- Turns a waterproof servo's arm: 3.92 N m at stall, 180 degrees of travel.
- Datum: underside of its toothed wheel.
- Driven by an 11-tooth pinion, module 0.45, profile shift 0.4, at 10.75 mm, z = 0 to 4.6. Reduction about 3.3.
- Two wheels of 7.3 mm radius also turn on the pinion's axis, at z = -2.6 to -1.85 and 4.6 to 6.9.
- Ball bearings with 6 mm bores at z = -6.5 to -3.0 and 7.1 to 10.6.
- An O-ring for a 6 mm shaft rubs at z = 10.8 to 12.0; the shaft is wet above it.
- Arm: standard 25-tooth spline, 5.9 mm over the teeth, M3 centre screw; shaft end at z = 18.8.
- Angle sensor from below: a slit D shaft, 3.0 mm, 2.5 across the flat, flatted from z = -6.7 to -1.2. It must have no play.
- Two fixed nylon lugs, from radius 6.8 outward and z = 4.5 to 7.2, limit overtravel to 10 degrees at each end. They are placed for a 1.8 mm wide peg that points away from the pinion at mid-travel, when the sensor's flat faces the pinion.
- Room radius at the wheel: 8.8 mm.
- 20,000 a year.

A wet shaft under a rubbing seal rules out plain gear steel, and the teeth need hardness, so this is stainless 420. Metal injection moulding joins 36-tooth wheel, shaft, spline and stop peg in one piece. After hardening, the two journals are ground to 5.99 mm. Collars of 6.5 mm locate the shaft between the bearings with 0.1 mm of end play.

The weakest section in torsion is the spline's root, 5.3 mm over the M3 thread: about 150 MPa at stall, which is low for this steel.

The sensor's socket tapers by one degree and is slightly narrow across the flat, so it springs the slit shaft's prongs together and takes out the play. It runs on blind to 11 mm, which cores the hub.

A flat peg, 1.8 mm wide and 2.6 high, stands on the wheel from radius 5.6 to 8.4 to meet the lugs. A plain nose, 5.2 mm across, leads the arm onto the spline.

CAD program (CadQuery, mm):

```python
"""Output gear."""

import math
import cadquery as cq

draft = 0.6
lead_in = 0.3
last_centres = 10.75
pressure_angle, backlash = 20.0, 0.025
addendum, dedendum, root_fillet = 0.9, 1.2, 0.38  # in modules; cut short, the hardened tips keep a land of at least 0.4 module


def involute(angle):
    return math.tan(angle) - angle


def wheel_for(pinion, teeth, centres):
    """The wheel that meshes with this pinion at the given centre distance."""
    module, count, shift = pinion
    angle = math.radians(pressure_angle)
    working = math.acos(module * (count + teeth) / 2 * math.cos(angle) / centres)
    return module, teeth, (involute(working) - involute(angle)) * (count + teeth) / (2 * math.tan(angle)) - shift


pinion_3 = (0.45, 11, 0.4)
wheel_4 = wheel_for(pinion_3, 36, last_centres)
end_play = 0.1  # at each face of a compound gear, and along the output shaft
gear_1_z = 26.4
gear_1_h = 2.5
gear_3_z = gear_1_z + gear_1_h + end_play
output_z, wheel_4_t = gear_3_z, 4.2
bearing_bore = 6.0
bearing_w = 3.5
lower_z, upper_z = 22.5, 36.1
journal_d, collar_d, relief_h = bearing_bore - 0.01, 6.5, 0.2
spline_n, spline_d, spline_root, spline_l, shaft_top = 25, 5.9, 5.3, 3.7, 47.8  # 25T servo spline
shaft_nose_d, shaft_nose_l = 5.2, 0.6  # leads the horn on, and seats in the chip room of its socket
shaft_thread, shaft_thread_l, shaft_drill_l = 3.0, 6.0, 8.0
peg_t, peg_h, peg_from, peg_to = 1.8, 2.6, 5.6, 8.4  # a flat peg, which spreads its blow over the nylon
key_d = 3.0
key_across = 2.5
key_l = 5.5
key_play, key_spring, key_taper, key_socket_h = 0.1, 0.05, 1.0, 11.0  # it slides in a tapered socket, which springs the prongs' tips together


def lean(height, angle=draft):
    return height * math.tan(math.radians(angle))


def polar(radius, angle):
    return radius * math.cos(angle), radius * math.sin(angle)


def tip_radius(gear):
    module, teeth, shift = gear
    return module * (teeth / 2 + shift + addendum)


def spur_outline(gear, thin=backlash / 2):
    """Involute teeth with filleted roots, the first one on +x; thin is this gear's share of the backlash."""
    module, teeth, shift = gear
    angle, tip, rho = math.radians(pressure_angle), tip_radius(gear), root_fillet * module
    base, root = module * teeth / 2 * math.cos(angle), tip - (addendum + dedendum) * module

    def half(radius):
        return (math.pi / 2 + 2 * shift * math.tan(angle) - thin / module) / teeth + involute(angle) - involute(math.acos(base / radius))

    def at(radius, turn):
        return cq.Vector(*polar(radius, turn))

    # the fillet's centre lies at the angle foot; where it meets the flank below the base circle, the flank is radial
    reach = math.sqrt((root + rho) ** 2 - rho ** 2)
    if reach > base:
        start, foot = math.hypot(base, math.sqrt((root + rho) ** 2 - base ** 2) - rho), half(root + rho) + rho / base
    else:
        start, foot = reach, half(base) + math.asin(rho / (root + rho))
    flank = max(start, base)
    edges, pitch = [], 2 * math.pi / teeth
    for here in (k * pitch for k in range(teeth)):
        for side in (-1, 1):
            edges.append(cq.Edge.makeThreePointArc(*[at(r, here + side * half(r)) for r in (flank, flank + 0.4 * (tip - flank), tip)]))
            if start < flank:
                edges.append(cq.Edge.makeLine(at(start, here + side * half(flank)), at(flank, here + side * half(flank))))
            edges.append(cq.Edge.makeTangentArc(at(root, here + side * foot), at(1, here + side * (foot - math.pi / 2)), at(start, here + side * half(flank))))
        edges.append(cq.Edge.makeThreePointArc(*[at(tip, here + side * half(tip)) for side in (-1, 0, 1)]))
        edges.append(cq.Edge.makeThreePointArc(*[at(root, here + turn) for turn in (foot, pitch / 2, pitch - foot)]))
    return cq.Wire.assembleEdges(edges)


def spline_points(play=0.0):
    """Corners of the 25T servo spline: vee teeth with flat tips and roots."""
    corners = ((-0.38, spline_root), (-0.12, spline_d), (0.12, spline_d), (0.38, spline_root))
    return [polar((d + play) / 2, 2 * math.pi * (k + part) / spline_n) for k in range(spline_n) for part, d in corners]


def key_outline(play=0.0, spread=0.0):
    """A single D, with its flat toward +x. play widens the round; spread widens it across the flat, to a narrow land on the other side."""
    return (
        cq.Sketch()
        .circle((key_d + play) / 2)
        .push([((key_across - key_d) / 2, 0)])
        .rect(key_across + spread, 2 * key_d, mode="i")
        .reset()
    )


foot, low, high, top = (z - output_z for z in (lower_z, lower_z + bearing_w, upper_z - end_play, shaft_top))
nose_z, journal, collar = top - shaft_nose_l, journal_d / 2, collar_d / 2
spline_z = nose_z - spline_l
spline = (
    cq.Workplane("XY", origin=(0, 0, spline_z - 2 * lead_in))
    .polyline(spline_points())
    .close()
    .extrude(spline_l + 2 * lead_in)
    .intersect(cq.Workplane(obj=cq.Solid.makeCone(
        shaft_nose_d / 2 + 2 * spline_l, shaft_nose_d / 2, 2 * spline_l, pnt=cq.Vector(0, 0, nose_z - 2 * spline_l))))
)

wheel = cq.Workplane("XY").add(spur_outline(wheel_4)).toPending().extrude(wheel_4_t)

# a journal and a collar on each side of the wheel
shaft = (
    cq.Workplane("XZ")
    .polyline([
        (0, foot), (journal - lead_in, foot), (journal, foot + lead_in), (journal, low), (collar, low), (collar, -lead_in), (collar + lead_in, 0),
        (collar + lead_in, wheel_4_t), (collar, wheel_4_t + lead_in), (collar, high), (journal, high), (journal, spline_z - lead_in),
        (shaft_nose_d / 2 - 0.05, spline_z), (shaft_nose_d / 2 - 0.05, nose_z), (shaft_nose_d / 2, nose_z), (shaft_nose_d / 2, top - 0.2),
        (shaft_nose_d / 2 - 0.2, top), (0, top),
    ])
    .close()
    .revolve(360, (0, 0, 0), (0, 1, 0))
)

peg = (
    cq.Workplane("XY", origin=(-(peg_from + peg_to) / 2, 0, wheel_4_t))
    .rect(peg_to - peg_from, peg_t)
    .extrude(peg_h)
    .edges("|Z")
    .fillet(0.2)
)

# D socket for the potentiometer, with its lead-in; it runs on blind, to core the hub
mouth = 2 * lean(key_l - relief_h - lead_in, key_taper)
socket = (
    cq.Workplane("XY", origin=(0, 0, foot))
    .placeSketch(key_outline(mouth + key_play, mouth - key_spring))
    .extrude(key_socket_h, taper=key_taper)
)
socket_lead = cq.Workplane(obj=cq.Solid.makeCone(key_d / 2 + 0.4, key_d / 2 - 0.6, 1.0, pnt=cq.Vector(0, 0, foot)))

# M3 for the horn screw
thread, drill = shaft_thread / 2, shaft_thread / 2 - 0.25
screw_hole = (
    cq.Workplane("XZ")
    .polyline([
        (0, top), (thread, top), (thread, top - shaft_thread_l), (drill, top - shaft_thread_l),
        (drill, top - shaft_drill_l), (0, top - shaft_drill_l - 0.75),
    ])
    .close()
    .revolve(360, (0, 0, 0), (0, 1, 0))
)

result = wheel.union(shaft).union(spline).union(peg).cut(socket).cut(socket_lead).cut(screw_hole)
```
